- Frames the main roller of a robot vacuum from below and keeps it in. The owner takes it off by hand to clear hair.
- Datum: robot's centre and top face; y forward, z toward the floor (75). Belly at z 65.
- Roller: axis y −21, z 56; sweeps radius 19.4 from x −72 to 72, but for slots 3 mm wide at x ±25.7, down to radius 10.6, which let the wires pass.
- Its bearing block, x 78 to 86, shows a face at z 63 that must be held.
- Chassis slots for the front edge: y 3.1 to 7.7, z 65 to 66.8, 11.6 mm wide, at x −53 and 64.3.
- Rear sill to catch: z 63 to 65, edge at y −55.5, open 22 mm wide at x ±46.
- Pocket above the belly for latches and screw bosses: y −52.5 to −43.9, x ±72.6, up to z 51; between x ±52 its roof slopes to z 59 at the front. At the latches it opens back to the sill, up to z 54.3.
- Belt housing: bulges to z 71.1 beyond x −77.8.
- It carries a rubber scraper along y −45 to −39 at z 68.5, its clamp (2.2 mm screws at x ±24.2 and ±67.6, y −48.2), and two 1 mm wires at x ±25.7.
- Load: the whole robot, 28 N, when it grounds.
- 100,000 a year.

Hand removal decides the fastening: two tabs hook into the front slots and two latches catch the rear sill. Each latch is 20 mm wide and folded back on itself. The 0.7 mm of catch is then spread over some 25 mm of leg about 1.2 mm thick, which strains ABS by roughly half a percent.

The opening runs from y −39 to −1. The roller comes closest to the rear bar's upper edge, at z 65, and clears it by √(18² + 9²) − 19.4 = 0.7 mm. The bars stay at z 68.5. Only the two end cheeks go down to z 72.5, and they take the 28 N straight into the belly when the robot grounds. They are hollow, with a skin of 1.4 mm, or 1.1 mm under the shallow recess in each face. The right one is relieved over the belt housing, which leaves 1.2 mm there and 0.9 mm under its recess; the housing backs it at a gap of 0.2 mm.

A small rib stands 0.05 mm off the bearing block, so the roller can't drop out. The wires lie in grooves, flush with the bars. The guard itself is one ABS moulding, with windows that let the tool form the barbs without slides. Below each barb the leg thins from 1.4 mm to 1.2 mm at its end. At an even 1.4 mm its rear face would lean 0.1 mm the wrong way over 7.3 mm and drag on the tool; instead it leans 0.1 mm the right way, to y −55.0 at z 70.

The part in FreeCAD (millimetres):

```python
"""Guard."""

import math

import FreeCAD as App
import Part
from FreeCAD import Vector

WALL = 2.0
THIN = 1.5
DRAFT = 0.6
SHUT_OFF = 3  # the lean of an edge along which the mould's halves shut on each other
THIN_CORNER = 0.75
PILOT = 1.75
BOSS = 5.0
FLOOR = 75
BELLY = 65
OVER = 72  # a level beyond the bars, from which the latches and their slots are drafted
ROLLER_Y = -21
ROLLER_Z = 56
CHAMBER_X = 77.7
BLOCK = 14
BLOCK_X = 78.3
GUARD_X, GUARD_Y, GUARD_FACE, GUARD_BAR, OPENING_Y = (-84, 92), (-57, 3), 72.5, 68.5, (-39, -1)
GUARD_TABS, LATCH_X, WIRE_X, WIRE_D, WIRE_Y = (-53, 64.3), 46, 25.7, 1, (-41.5, 1.2)
CLAMP_SCREWS = [(x, -48.2) for x in (-67.6, -24.2, 24.2, 67.6)]
BULGE = [(-34.7, 50), (-34.5, 69.5, 13), (-14, 69.5, 15), (3.5, 63.3), (3.7, 50)]

XY = App.Rotation()
YZ = App.Rotation(Vector(1, 1, 1), 120)  # x to y, y to z, z to x


def rect(x0, x1, y0, y1, r=0):
    return [(x0, y0, r), (x1, y0, r), (x1, y1, r), (x0, y1, r)]


def rects(w, h, *places, r=0):
    return [rect(x - w / 2, x + w / 2, y - h / 2, y + h / 2, r) for x, y in places]


def outline(corners, by=0):
    """A polygon of corners (x, y) or, rounded, (x, y, radius); a convex one can be grown."""
    points = [Vector(c[0], c[1], 0) for c in corners]
    stops = []
    for i, corner in enumerate(corners):
        a = (points[i - 1] - points[i]).normalize()
        b = (points[(i + 1) % len(points)] - points[i]).normalize()
        inward = (a + b).normalize()
        half = a.getAngle(b) / 2
        p = points[i] - inward * (by / math.sin(half))
        if len(corner) > 2 and corner[2]:
            r = corner[2] + by
            reach = r / math.tan(half)
            stops.append((p + a * reach, p + inward * (r / math.sin(half) - r), p + b * reach))
        else:
            stops.append((p, None, p))
    edges = []
    for (start, middle, end), following in zip(stops, stops[1:] + stops[:1]):
        if middle is not None:
            edges.append(Part.Arc(start, middle, end).toShape())
        edges.append(Part.LineSegment(end, following[0]).toShape())
    return Part.Wire(edges)


def sides(places):
    return [(side * x, y) for side in (-1, 1) for x, y in places]


def slab(corners, start, end, plane=XY, by=0):
    solid = Part.Face(outline(corners, by)).extrude(Vector(0, 0, end - start))
    place = App.Placement(plane.multVec(Vector(0, 0, start)), plane)
    return solid.transformed(place.toMatrix())


def drafted(corners, start, end, angle=DRAFT):
    """The outline at start, extruded to end; its sides lean in on the way."""
    lean = abs(end - start) * math.tan(math.radians(angle))
    near = outline(corners).translated(Vector(0, 0, start))
    far = outline(corners, -lean).translated(Vector(0, 0, end))
    return Part.makeLoft([near, far], True, True)


def bosses(places, tip, root, d=BOSS):
    """Round bosses, d across at the tip."""
    height = root - tip
    wide = d / 2 + height * math.tan(math.radians(DRAFT))
    return [Part.makeCone(d / 2, wide, height, Vector(x, y, tip)) for x, y in places]


def holes(d, places, start, end):
    return [Part.makeCylinder(d / 2, end - start, Vector(x, y, start)) for x, y in places]


CHEEKS, LATCH_W = ((GUARD_X[0], -CHAMBER_X + 0.2), (CHAMBER_X + 0.3, GUARD_X[1])), 20
BARB_Z = BELLY - WALL - 0.3


def latch_rooms():
    return Part.makeCompound([drafted(r, OVER, 50, SHUT_OFF) for r in rects(LATCH_W, 16, (-LATCH_X, -52), (LATCH_X, -52))])


def latch_windows():
    return [drafted(r, BELLY - 1, FLOOR, -DRAFT) for r in rects(29, 12, (-LATCH_X, -56), (LATCH_X, -56), r=1.5)]


def bulge_room():
    room = slab(BULGE, GUARD_X[0] - 3, -CHAMBER_X + 3, YZ, by=1.8)
    return room.common(drafted(rect(GUARD_X[0] - 1.5, -CHAMBER_X + 1.3, -50, 20), BELLY - 3, FLOOR, SHUT_OFF))


rear, front = GUARD_Y


def cheek(inset):
    return [(front - inset, BELLY - inset), (front - inset - 0.04, GUARD_BAR - inset * 0.7),
            (-6.5 - inset * 0.3, GUARD_FACE - inset), (-47 + inset * 0.3, GUARD_FACE - inset),
            (rear + inset + 0.04, GUARD_BAR + 0.3 - inset * 0.7), (rear + inset, BELLY - inset)]


latch = [(-45.5, 67), (-45.5, GUARD_BAR - 1.8), (-46.5, GUARD_BAR - 1.8, THIN_CORNER), (-46.7, 55, 3), (-54.9, 55, 3),
         (-55, 59.7), (-56.2, BARB_Z), (-55.1, BARB_Z), (-55, 70), (-53.8, 70), (-53.6, 56.2, 1.8), (-47.9, 56.2, 1.8), (-47.75, 67)]

rooms = []
for x0, x1 in CHEEKS:
    room = slab(cheek(1.4), x0, x1, YZ).common(drafted(rect(x0 + 1.4, x1 - 1.4, rear - 1, front + 1), BELLY - 1, FLOOR))
    # the edges round both ends, but for those at the open bottom
    ends = [e for e in room.Edges if e.BoundBox.XLength < 1 and e.BoundBox.ZMax > BELLY]
    rooms.append(room.makeFillet(THIN_CORNER, ends))

cheeks = [slab(cheek(0), x0 - 1, x1 + 1, YZ).common(drafted(rect(x0, x1, rear - 1, front + 1), BELLY, FLOOR)) for x0, x1 in CHEEKS]
bars = [drafted(rect(GUARD_X[0] + 2, GUARD_X[1] - 2, y0, y1), BELLY, GUARD_BAR)
        for y0, y1 in ((OPENING_Y[1], front - 0.1), (rear + 0.1, OPENING_Y[0]))]
guard = cheeks[0].fuse(cheeks[1:] + bars).removeSplitter()
guard = guard.cut(rooms)
guard = guard.cut([slab(rect(-CHAMBER_X + 1.5, CHAMBER_X - 1.5, rear + THIN, OPENING_Y[0] - 1.2), BELLY - 1, GUARD_BAR - 1.8), bulge_room()])
latch_slots = drafted(rect(-CHAMBER_X, CHAMBER_X, -51.7, -47.7), OVER, BELLY).common(latch_rooms())
guard = guard.cut(latch_windows() + [latch_slots]).removeSplitter()

added = [slab(latch, -CHAMBER_X, CHAMBER_X, YZ).common(latch_rooms())]
added += bosses(CLAMP_SCREWS, BELLY - 2.6, GUARD_BAR - 1)
added += holes(3.4, sides([(WIRE_X, WIRE_Y[0])]), BELLY, GUARD_BAR - 1)
added += [slab(r, BELLY, BELLY + THIN) for r in rects(11, 5.2, *[(x, front + 1.6) for x in GUARD_TABS])]
added += [slab(r, GUARD_BAR - 1, GUARD_BAR + 0.5) for r in rects(3.4, 3, *sides([(WIRE_X, WIRE_Y[1])]))]  # pads round the wires' front ends
added += [drafted(r, ROLLER_Z + BLOCK / 2 + 0.05, GUARD_FACE - 1, -DRAFT) for r in rects(WALL, BLOCK - 4, (BLOCK_X + 5, ROLLER_Y))]  # keeps the bearing block in
guard = guard.fuse(added).removeSplitter()

guard = guard.cut([slab(r, GUARD_FACE - 0.3, FLOOR) for r in rects(3.6, 22, (-80.7, -22.3), (87.6, -22.3), r=0.8)])
wires = [slab(r, GUARD_BAR - 2.2, FLOOR)
         for r in rects(WIRE_D + 0.1, WIRE_Y[1] - WIRE_Y[0] + WIRE_D + 0.1, *sides([(WIRE_X, sum(WIRE_Y) / 2)]))]
wires += holes(WIRE_D + 0.08, sides([(WIRE_X, y) for y in WIRE_Y]), BELLY - 1, GUARD_BAR)
guard = guard.cut(wires + holes(PILOT, CLAMP_SCREWS, BELLY - 3, FLOOR))

result = guard.removeSplitter()
Part.show(result)
```
